A conveyor's foot-mounted gearmotor of 27 kg needs a seat on top of a steel bar, 50 mm across and 140 mm long. Take the bar's middle as datum. The motor's M8 fixing holes lie 25 mm outward and 105 mm inward, 110 mm apart along the bar; its feet cover 165 x 144 mm. A chain pulls up with 3.7 kN, 95 mm outward. From 35 mm inward a cable tray runs below, its wall 5 mm under the bar's top, so nothing can be reached from underneath. The bar is welded to the frame. One per machine, 60 a year.

With the tray below, nuts are out of the question, so the plate itself holds the threads. At 12 mm it offers an M8 screw up to 1.5 diameters of thread, and screws of the right length stay inside it.

The plate is 165 x 160 mm: as long as the feet, and 10 mm longer than the bar at each end for the weld. It overhangs the bar inward. There the chain's pull and the motor's weight press down with about 2.3 kN, 80 mm from the bar's edge: 2,300 × 80 / 3,840 mm³ = 48 MPa.

It is laser-cut from S355 with 8 mm corners and tumbled. The threads are tapped next, before welding: the outer two holes lie half over the bar's edge, and a tap would strike the bar. Screws that end flush keep spatter out of the threads, and the weld along the bar's outer side stops 10 mm short of each hole.

The model, in CadQuery:

```python
"""Motor plate. x runs inward, y along the bar; the origin is level with the bar's top, 40 mm inward of the bar's middle."""

import cadquery as cq

FEED_PLATE = (165, 160, 12)
FEED_BOLTS = (130, 110)

result = (
    cq.Workplane("XY")
    .box(*FEED_PLATE, centered=(True, True, False))
    .edges("|Z")
    .fillet(8)
    .faces(">Z")
    .workplane(origin=(0, 0, 0))
    .rarray(*FEED_BOLTS, 2, 2)
    .hole(8)
)
```
